Cover for the inward side of a toy robot's left leg. Datum in mm: the hip axis in the leg's middle plane; d down, y rearward.

- It hides a driven leg bar with a 2.4 web in the middle plane. The web has 3 mm holes at d 48 and 72.
- A link, 6.2 deep and 6 wide, runs parallel at y 15.
- A crank enters from the inward side and sweeps down to d 34.
- The outer cover meets it in the middle plane. One 2.6 screw comes from there at y −13.5, d 34.5; another goes there at y −14.5, d 97.5.
- Cemented caps with 4 mm pegs: 15.5 across at y 1, d 82; 22 across at d 108. Front trim: 2.6 pegs in the joint at d 46 and 76.
- The boot tilts ±7° about d 108.
- Between d 16 and 52 the body leaves 15 mm inward.
- Pull on the cover: 67 N.
- 100,000 yearly.

The bar does the walking, so this half is only a shell, moulded in ABS with a 1.6 mm wall and drawn straight inward.

It hangs on the bar. Two stout pegs rest on the web with 0.05 mm of play. From each, a 2.9 mm pin passes through the bar's hole and on into the outer half, so bar and both covers line up without a jig.

The top edge stops at d 37 where the crank sweeps, 3 mm clear of it. Farther forward it rises to d 29, to make room for the post of the upper screw. The lower screw is sunk in a tube from the inward side. A 67 N pull midway between the screws is 34 N each. But both sit near the front edge, the upper 6 mm behind it and the lower 14. A pull at the back of the ridge, 44 mm behind that edge, levers the cover over it with 67 × 44 = 2950 N mm. That puts 2950 × 14 / (6² + 14²) = 180 N on the lower screw and 75 N on the upper. The 8 mm screws have 3.8 mm of full thread in the ABS, which strips at about π × 2.6 × 3.8 × 20 MPa = 620 N, so the threads hold.

A ridge behind the calf makes room for the link. Its ribs and the straps lower down are decoration. The lower edge is cut in a curve that comes down over the sides of the ankle and rises behind it, so the boot can tilt.

The model, in build123d:

```python
"""Left leg inner. The origin is on the hip axis in the leg's middle plane; x points outward, y rearward and z up, so d 48 is z -48."""

import math
from bisect import bisect
from functools import cache
from itertools import accumulate
from build123d import *

def polar(radius, angle, about=(0, 0)):
    return about[0] + radius * math.cos(math.radians(angle)), about[1] + radius * math.sin(math.radians(angle))


def both(half):
    """A symmetric outline from its half on the positive side."""
    return [*half, *((-p[0], *p[1:]) for p in half[::-1] if p[0])]


def oblong(u0, u1, v0, v1, r=0):
    return [(u0, v0, r), (u1, v0, r), (u1, v1, r), (u0, v1, r)]


LEG_WALL = 1.6
RIB, DRAFT = 1.2, 0.8
PILOT = 2.0
CLEAR = 2.9
BOSS = 5.2
WELL = 5.6
SEAT = 1.8  # plastic under a screw head
PEG = 2.6  # pegs of the trim
FAR = 150  # beyond any piece
CEMENT = 0.06
LEG_LENGTH = 108.0
LINK_Y = 15.0
BAR_T = 4.0
BAR_WEB = 2.4
SHIN = ((-122, 27, 23.7, 3.4, 0, -8.5), (-104, 25, 22.3, 3.4, 0, -7.5), (-92, 20, 18.8, 3.2, 0, -4), (-80, 16, 15, 3, 0, -2), (-62, 14.6, 13, 2.8, 0, -1.2), (-45, 15, 13.3, 2.8, 0, -1.2), (-32, 17, 14, 2.8, 0, -3), (-17, 15.5, 12, 2.8, 0, -2))
CALF = (5.3, LINK_Y + 5.3, (-52, -82))  # the ribbed ridge behind the shin: half width, back, first rib, and the z that the ribs stop short of
GAITER = [(-45, -98.8), (-30.5, -101.4, 8), (-22, -110.4), (-9.5, -119, 7), (7, -115), (11, -88), (25, -82), (25, 0), (-45, 0)]  # its lower edge, from the side
KNEE_AT = (1.0, -82.0)
KNEE_D = 15.5
KNEE_X = 18.4
HUB_D = 22.0
HUB_X = 23.8
LEG_SCREWS = {1: (-13.5, -34.5), -1: (-14.5, -97.5)}  # entered from outside and from inside
BAR_PEGS, STRUT_PEGS = (-48.0, -72.0), (-46.0, -76.0)


def spot(axis, u, v, s):
    """The point at s along the axis. Across x, (u, v) is (y, z); across y, (x, z); across z, (x, y)."""
    return Vector(*{"x": (s, u, v), "y": (u, s, v), "z": (u, v, s)}[axis])


def flipped(outline, side):
    return [(side * p[0], *p[1:]) for p in outline]


def contour(outline, to_space, grow=0.0):
    """A closed wire through corners (u, v) or (u, v, radius), moved outward by grow."""
    corners = [Vector(p[0], p[1]) for p in outline]
    sense = math.copysign(1, sum(a.cross(b).Z for a, b in zip(corners, corners[1:] + corners[:1])))
    runs = []
    for k, p in enumerate(corners):
        a, b = (p - corners[k - 1]).normalized(), (corners[(k + 1) % len(corners)] - p).normalized()
        turn = math.atan2(a.cross(b).Z, a.dot(b))
        p = p + Vector(a.Y + b.Y, -a.X - b.X) * (sense * grow / (1 + a.dot(b)))
        if len(outline[k]) > 2 and outline[k][2]:
            r = max(outline[k][2] + grow * sense * math.copysign(1, turn), 0.15)
            leg = r * math.tan(abs(turn) / 2)
            runs.append([p - a * leg, p + (b - a).normalized() * (r / math.cos(turn / 2) - r), p + b * leg])
        else:
            runs.append([p])
    for k, (run, after) in enumerate(zip(runs, runs[1:] + runs[:1])):
        assert (after[0] - run[-1]).dot(corners[(k + 1) % len(corners)] - corners[k]) > -1e-6, f"no room for the corner at {outline[k]}"
    runs = [[to_space(p.X, p.Y) for p in run] for run in runs]
    edges = []
    for run, after in zip(runs, runs[1:] + runs[:1]):
        edges += [Edge.make_three_point_arc(*run)] if len(run) == 3 else []
        edges += [Edge.make_line(run[-1], after[0])] if (run[-1] - after[0]).length > 1e-5 else []
    return Wire(edges)


def prism(axis, outline, a, b, draft=0.0, grow=0.0, true_at=None):
    """An outline drawn from a to b along the axis, narrowing by the draft."""
    lean = math.tan(math.radians(draft)) * math.copysign(1, b - a)
    ends = [contour(outline, lambda u, v: spot(axis, u, v, s), grow - lean * (s - (a if true_at is None else true_at))) for s in (a, b)]
    return Solid.make_loft(ends, ruled=True) if draft else Solid.extrude(Face(ends[0]), spot(axis, 0, 0, b - a))


def turned(axis, at, profile):
    """A profile of (radius, station) or (radius, station, corner radius), revolved about the axis through at."""
    face = Face(contour(profile, lambda r, s: spot(axis, *polar(r, 37, at), s)))
    return Solid.revolve(face, 360, Axis(spot(axis, *at, 0), spot(axis, 0, 0, 1)))


def rod(axis, at, d, a, b, draft=0.0):
    """A pin or hole of diameter d at a, narrowing toward b by the draft."""
    return turned(axis, at, [(0, a), (d / 2, a), (d / 2 - abs(b - a) * math.tan(math.radians(draft)), b), (0, b)])


def block(x=(-FAR, FAR), y=(-FAR, FAR), z=(-FAR, 3 * FAR)):
    return Solid.make_box(*(abs(b - a) for a, b in (x, y, z)), Plane((min(x), min(y), min(z))))


def cut(*tools):
    add(tools, mode=Mode.SUBTRACT)


def common(a, b):
    return Part(a.intersect(b).solids())


def right_hand(left):
    """A piece of the right side is the mirror of the left one."""
    return left.mirror(Plane.YZ)


def eased(rows, count):
    """Rows at even steps, on curves that pass through the given rows and never overshoot them."""
    steps = [math.hypot(b[0] - a[0], max(abs(b[1] - a[1]), abs(b[2] - a[2]))) for a, b in zip(rows, rows[1:])]
    rates = [[(v - u) / h for u, v in zip(a, b)] for a, b, h in zip(rows, rows[1:], steps)]
    slopes = [rates[0], *([2 * p * q / (p + q) if p * q > 0 else 0 for p, q in zip(a, b)] for a, b in zip(rates, rates[1:])), rates[-1]]
    run, out = [0, *accumulate(steps)], []
    for i in range(count):
        s = i * run[-1] / (count - 1)
        k = min(bisect(run, s), len(steps)) - 1
        t, h = (s - run[k]) / steps[k], steps[k]
        out.append([(1 + 2 * t) * (1 - t) ** 2 * a + t * (1 - t) ** 2 * h * p + t * t * (3 - 2 * t) * b + t * t * (t - 1) * h * q for a, b, p, q in zip(rows[k], rows[k + 1], slopes[k], slopes[k + 1])])
    return out


def arch(half, high, n, flat, lean):
    """Seventeen points evenly along a half section: n = 2 is an ellipse, more is fuller; flat is the half width of a level crown."""
    turns = [k * math.pi / 200 for k in range(101)]
    fine = [((flat + (half - flat) * abs(math.cos(t)) ** (2 / n)) * (1 - lean * math.sin(t) ** (2 / n) * high / half), high * math.sin(t) ** (2 / n)) for t in turns]
    fine.append((0, high + 0.04 * flat + 1e-6))
    run = [0, *accumulate(math.dist(a, b) for a, b in zip(fine, fine[1:]))]
    side = []
    for k in range(8):
        i = bisect(run, s := run[-1] * k / 8) - 1
        side.append(tuple(a + (b - a) * (s - run[i]) / (run[i + 1] - run[i]) for a, b in zip(fine[i], fine[i + 1])))
    return [*side, fine[-1], *((-u, h) for u, h in side[::-1])]


@cache
def skin(rows, axis, pull, parting=0.0, grow=0.0, past=0.0, count=20):
    """One side of a sculpted body, lofted along the axis and drafted toward the pull ("+x", "-y", ...).
    Rows are (station, half width, height over the parting, fullness, flat, centre); the last two may be left off.
    grow moves the surface outward; past lets the body reach beyond the parting."""
    lean = math.tan(math.radians(2))
    along, up = spot(axis, 0, 0, 1), spot(pull[1], 0, 0, 1 if pull[0] == "+" else -1)
    across, base = Vector(1, 1, 1) - along - spot(pull[1], 0, 0, 1), spot(pull[1], 0, 0, parting)
    rows = eased([(*r, 0, 0)[:6] for r in rows], count)
    middle, reach = (rows[0][0] + rows[-1][0]) / 2, (rows[-1][0] - rows[0][0]) / 2
    station = lambda s, h: s - lean * h * (s - middle) / reach
    grid = [[Vector(station(s, h), centre + u, h) for u, h in arch(half, high, n, flat, lean)] for s, half, high, n, flat, centre in rows]
    wires = []
    for i, row in enumerate(grid):
        before, after = grid[max(i - 1, 0)], grid[min(i + 1, count - 1)]
        ways = [row[min(j + 1, 16)] - row[max(j - 1, 0)] for j in range(17)]
        points = [p + w.cross(b - a).normalized() * grow for p, w, a, b in zip(row, ways, before, after)]
        for j, k in ((0, 1), (16, 15)):
            points[j] = Vector(points[j].X, points[j].Y, 0)
        stubs = [points[j] - Vector(0, (points[k].Y - points[j].Y) / points[k].Z * 0.5, 1) * max(points[k].Z, past + 0.6) for j, k in ((0, 1), (16, 15))]
        points = [stubs[0], *points, stubs[1]]
        if i in (0, count - 1):
            points = [Vector(station(rows[i][0], p.Z) + (grow if i else -grow), p.Y, p.Z) for p in points]
        points = [base + along * p.X + across * p.Y + up * p.Z for p in points]
        wires.append(Wire([Edge.make_spline(points, parameters=list(range(19))), Edge.make_line(points[-1], points[0])]))
    span = (parting - past, parting + FAR) if pull[0] == "+" else (parting - FAR, parting + past)
    return common(Solid.make_loft(wires), block(**{"z": (-2 * FAR, 3 * FAR), pull[1]: span}))


def post(axis, at, tip, root):
    """A screw boss, from its tip to its root."""
    return rod(axis, at, BOSS, tip, root, -DRAFT)


def pilot(axis, at, tip, floor):
    """The cored hole of a boss, with its lead-in."""
    way = math.copysign(1, floor - tip)
    return turned(axis, at, [(0, tip - way), (PILOT / 2 + 0.3, tip - way), (PILOT / 2 + 0.3, tip), (PILOT / 2, tip + 0.3 * way), (PILOT / 2 - 0.0105 * abs(floor - tip), floor), (0, floor)])


def tunnel(axis, at, face, out):
    """The tube in which a screw head is sunk. It meets a boss at face, and its socket centres that boss."""
    return rod(axis, at, WELL + 2 * RIB, face - math.copysign(1, out - face), out, -DRAFT)


def well(axis, at, face, out):
    """The bore of a tunnel: socket, clearance hole and room for the head."""
    way, socket = math.copysign(1, out - face), BOSS / 2 + 0.12
    return turned(axis, at, [(0, face - 1.2 * way), (socket + 0.2, face - 1.2 * way), (socket, face), (CLEAR / 2, face), (CLEAR / 2, face + SEAT * way), (WELL / 2, face + SEAT * way), (WELL / 2 + 0.015 * abs(out - face), out), (0, out)])


def shin(way, grow=0.0, past=0.0):
    return skin(SHIN, "z", "+x" if way > 0 else "-x", 0.0, grow, past)


def knee_room(way, grow=0.0):
    """The hollow behind the seat of a knee disc."""
    return rod("x", KNEE_AT, KNEE_D - 1 + 2 * grow, way * 5, way * (KNEE_X - 2.6 + grow), 4)


def calf(way, grow=0.0, past=0.0):
    """One half of the ridge in which the leg link runs."""
    half, back = CALF[0] + grow, CALF[1] + grow
    return prism("z", flipped([(-past, 6), (half, 6), (half, back - 0.12, 2.6 + grow), (-past, back + 0.02 * past)], way), -100, -18)


def leg_outline(way):
    """A half from the side; the inner one stops under the crank."""
    top = [(25, -37), (-7, -37), (-8.5, -29), (-45, -29)] if way < 0 else [(25, -21), (-45, -21)]
    return prism("x", [*GAITER[:-2], *top], -way * 3, way * 35, 1, true_at=0)


@cache
def leg_half(way):
    """The outer (way 1) or inner (way -1) half of the left leg."""
    entry, other = LEG_SCREWS[way], LEG_SCREWS[-way]
    along = lambda outline, draft=1: prism("x", outline, 0, way * 30, draft, true_at=way * 12)
    low = [oblong(-30, 7.5, z - 1.3, z + 1.3) for z in (-62, -66, -70)] + [[(-40, -76.5), (-12.5, -76.5, 4), (-10.5, -83), (-22.5, -103.5), (-40, -103.5)], oblong(8.5, 20, -76, -73.5), oblong(-23.3, -18.3, -109, -104, 2.4)]
    low += [oblong(5, 20, z - 1, z + 1) for z in (-52, -55, -58)]
    calf_ribs = [along(oblong(LINK_Y, 25, z - 0.8, z + 0.8)) for z in range(CALF[2][0], CALF[2][1], -3)]
    straps = [prism("y", oblong(-20, 20, z - 1.6, z + 1.6), y, -40) for y, z in ((-17, -89), (-24, -99))]
    tongue = prism("y", both([(7, -75.8), (8, -91), (12, -106)]), -10, -40)
    high = [[(-11.6, -88.5), (-17.4, -86), (-19.8, -92.5), (-13, -92)], [(-19, -98.5), (-24, -95.8), (-27, -102), (-20.5, -102)]]
    if way > 0:
        low += [[(5, -36), (-8, -36), (-11.5, -40), (-10, -50, 8), (-2, -58.5, 4), (5, -54)]]
        low += [[(y, -33.5), (y - 1.4, -33.5), (y - 4.4, -26), (y - 3, -26)] for y in (-2, 1, 4)]
        high += [oblong(-6.3, 2.3, -44.3, -37.7), oblong(entry[0] - 4, entry[0] + 4, entry[1] - 4, entry[1] + 4, 3.9)]
    pegs = [rod("x", (0, z), 5, way * (BAR_WEB / 2 + 0.05), way * 30, -1) for z in BAR_PEGS]
    # the upper screw's tube runs into the front wall
    tube = prism("x", oblong(-32, entry[0] + 4.1, entry[1] - 4.1, entry[1] + 4.1, 3.7), 0, 30, -DRAFT) if way > 0 else tunnel("x", entry, 0, -30)
    with BuildPart() as half:
        add(shin(way))
        add(common(shin(way, 0.7), Part([along(o) for o in low])))
        add(common(shin(way, 1.15), tongue.fuse(*straps)))
        add(common(shin(way, 1.8), Part([*(along(o, 2) for o in high), rod("y", (0, -97.3), 7.5, -24, -40)])))
        if way > 0:
            add(common(shin(way, 2.4), along(oblong(-4.6, 0.6, -41.8, -40.2))))
        add([calf(way), *common(calf(way, 0.6), Part(calf_ribs)).solids()])
        add([rod("x", KNEE_AT, KNEE_D + 3.6, way * 5, way * KNEE_X, 4), rod("x", (0, -LEG_LENGTH), HUB_D - 7, way * 15, way * HUB_X, 2)])
        cut(shin(way, -LEG_WALL, 1).fuse(knee_room(way), calf(way, -LEG_WALL, 1)).cut(tube, post("x", other, 0, way * 30), *pegs))
        add(leg_outline(way), mode=Mode.INTERSECT)
        add(common(tunnel("x", entry, 0, way * 30), block(x=(0, -way * 5))))
        if way < 0:
            add([rod("x", (0, z), 2.9, -BAR_WEB / 2 - 0.1, BAR_T / 2 + 3, 0.8) for z in BAR_PEGS])
        else:
            cut(*(rod("x", (0, z), 3.05, 1, 11, 0.8) for z in BAR_PEGS))
        cut(well("x", entry, 0, way * 30), pilot("x", other, 0, way * 8), *(rod("y", (0, z), PEG + 0.1, -10, -30) for z in STRUT_PEGS))
        cut(*(rod("x", at, 4 + CEMENT, way * 10, way * 30) for at in (KNEE_AT, (0, -LEG_LENGTH))))
    return half.part


side = 1

with BuildPart() as leg:
    add(leg_half(-1) if side > 0 else right_hand(leg_half(-1)))

result = leg.part
```
